Thumb button on the front of a hand-held pipette. Pushed towards the tips, it drives a steel rod that strips them. Lengths run along the travel from the rod's upper end at rest; heights are from the rod's axis.
- Rod: 2.5 mm, with a plain, chamfered end to be fixed in the button. A spring round it, 3.5 mm outside, pushes the button back from 2.5 mm below the rod's end.
- Front cover: polycarbonate, 2.15 mm thick. Its face is at height 7.2 mm in the middle and 1.7 mm lower at 10 mm to either side, straight along the travel. Its slot is 4.8 mm wide, open at the top and closed 8.6 mm below the rod's end. From 13.1 mm below the rod's end downwards, a window 20 mm wide is let into the cover and lies 0.15 mm under its face.
- The housing's end wall, 3.4 mm above the rod's end, stops the return.
- Thumb: 35 N at height 12 mm, 6 mm of travel, either hand.
- No jamming or tipping; wiped with 70% ethanol.
- 10,000 a year.

The thumb pushes 12 mm above the rod, so 35 N makes a couple of 35 x 12 = 420 N mm that tries to tip the button forwards. The cover has to take it. The button's toe bears on the face, and a shoe, 8 mm wide, hooks under the cover at the other end. They are about 12 mm apart, so each carries some 35 N and the rod sees only thrust. Over the last 3 mm of travel the toe hangs over the window. The cover then bears the button at the window's edge, about 10 mm from the shoe, and each carries 420 / 10 = 42 N.

I mould it in acetal, which slides well on polycarbonate and stands alcohol. The underside follows the cover's curve 0.15 mm above it.

A stem passes through the slot. At the rod it is 4.2 mm wide, enough to seat the 3.5 mm spring on its lower face. The rod presses into a 2.47 mm hole, 2.5 mm deep, and its end bears on solid plastic.

The body is symmetrical for either hand, stands 9.3 mm above the cover, and is hollow, with walls of 1.4 to 1.8 mm that thin to 0.9 mm at the left and right, beside the hollow's top. The stem stays solid, over 4 mm thick, and runs into a crest 3.6 mm thick. Acetal can sink or leave a void there, so the mould's gate must be on the stem, to keep it packed while it sets. The side towards the tips is a sloping facet.

The model, in build123d:

```python
"""Ejector button. The thumb's moment goes into the front cover, between the button's toe above it and the shoe beneath it; the rod takes the thrust.
y runs along the travel, away from the tips, and z out through the cover's face. The rod's upper end at rest is at y = 103.1, its axis at z = 9.3."""

from build123d import *

DRAFT = 0.6
HANDLE = [
    (0, 12.7, 0, -11.5, 11.5, 2.1, 1),
    (20, 14, 20, -12.5, 12.2, 2.4, 0),
    (40, 15, 40, -13, 12.8, 2.8, 0),
    (60, 16.2, 60, -14, 13.6, 3.1, 0),
    (80, 16.5, 77, -14.2, 14.2, 3.2, 0),
    (94, 16.5, 86, -14.2, 14.3, 3.2, 0),
    (104, 16.5, 90, -14.5, 14.3, 3.3, 0),
    (108.5, 16.5, 91.5, -15, 14.3, 3.6, 0),
    (108.5, 11, 92.5, -16, 14.3, 3.8, 0),
    (108.5, -2, 93, -17.5, 14.2, 3.8, 0),
    (109, -21, 93.5, -21, 13.7, 3.8, 0),
    (104, -28, 93, -25.5, 12, 3.5, 0),
    (98.5, -33.5, 91, -29, 10.7, 3.3, 0),
    (94, -37, 88.5, -32, 9.5, 3.2, -2),
    (91, -37, 88.5, -35, 7.5, 3, -2),
]
BUTTON = [(12, 20.5, 92.5, 106.6), (17, 18.5, 93.2, 106.5), (21.5, 13, 95.5, 106), (25.8, 5, 99.8, 104.4)]  # z, width, from y, to y
FACET_AT, FACET_SLOPE, BUTTON_WALL = (0, 94, 18), 49, 1.4
ROD_D = 2.5
ROD_Z = 9.3
ROD_TOP = 103.1
STEM_Y, STEM_HALF, SHOE_Y, SHOE_HALF, SHOE_Z = (100.6, 105), 2.2, (104.8, 106.45), 4, (12, 14.1)


def span(u0, u1, v0, v1, radius=0):
    """A rectangle in the open sketch, given by its edges."""
    with Locations(((u0 + u1) / 2, (v0 + v1) / 2)):
        RectangleRounded(u1 - u0, v1 - v0, radius) if radius else Rectangle(u1 - u0, v1 - v0)


def turned(*profile):
    """The solid of a profile of (radius, y) about the pipette's axis."""
    with BuildPart() as part:
        with BuildSketch():
            Polygon(*profile, align=None)
        revolve(axis=Axis.Y)
    return part.part


def round_bar(d, y0, y1):
    return turned((0, y0), (d / 2, y0), (d / 2, y1), (0, y1))


def button_body(inset=0):
    facet = Plane(FACET_AT).rotated((FACET_SLOPE, 0, 0)).offset(-inset)
    with BuildPart() as part:
        for z, width, y0, y1 in BUTTON[:-1] if inset else BUTTON:
            with BuildSketch(Plane.XY.offset(z + inset / 2 * (z > BUTTON[1][0]))):
                span(1.2 * inset - width / 2, width / 2 - 1.2 * inset, y0 + inset, y1 - 1.3 * inset, 0.42 * (min(width, y1 - y0) - 2.3 * inset))
        loft()
        split(bisect_by=facet, keep=Keep.BOTTOM)
        if not inset:
            fillet(part.faces().filter_by(facet).edges() + part.edges().group_by(Axis.Z)[-1], 1.2)
    return part.part


def button_track(lift=0.15):
    """The front cover's face under the button, raised by lift, straight along the travel."""
    _, front, _, rear, half, n, _ = HANDLE[5]
    with BuildPart() as part:
        with BuildSketch(Plane.XZ.offset(-75)):
            with BuildLine():
                crown = Spline(*[(x, lift + (front + rear + (front - rear) * (1 - abs(x / half) ** n) ** (1 / n)) / 2) for x in range(-12, 13, 2)])
                Polyline(crown @ 1, (12, 0), (-12, 0), crown @ 0)
            make_face()
        extrude(amount=-50)
    return part.part


with BuildPart() as part:
    add(button_body())
    add(button_body(BUTTON_WALL), mode=Mode.SUBTRACT)
    add(button_track(), mode=Mode.SUBTRACT)
    with BuildSketch(Plane.XY.offset(ROD_Z - STEM_HALF)):
        span(-STEM_HALF + 0.1, STEM_HALF - 0.1, *STEM_Y)
    extrude(amount=BUTTON[2][0] + 1 - ROD_Z + STEM_HALF, taper=-DRAFT)
    with BuildSketch(Plane.XY.offset(SHOE_Z[1])):
        span(-SHOE_HALF, SHOE_HALF, *SHOE_Y)
    extrude(amount=SHOE_Z[0] - SHOE_Z[1], taper=DRAFT)
    with Locations((0, 0, ROD_Z)):
        add(round_bar(ROD_D - 0.03, STEM_Y[0] - 1, ROD_TOP), mode=Mode.SUBTRACT)

result = part.part
```
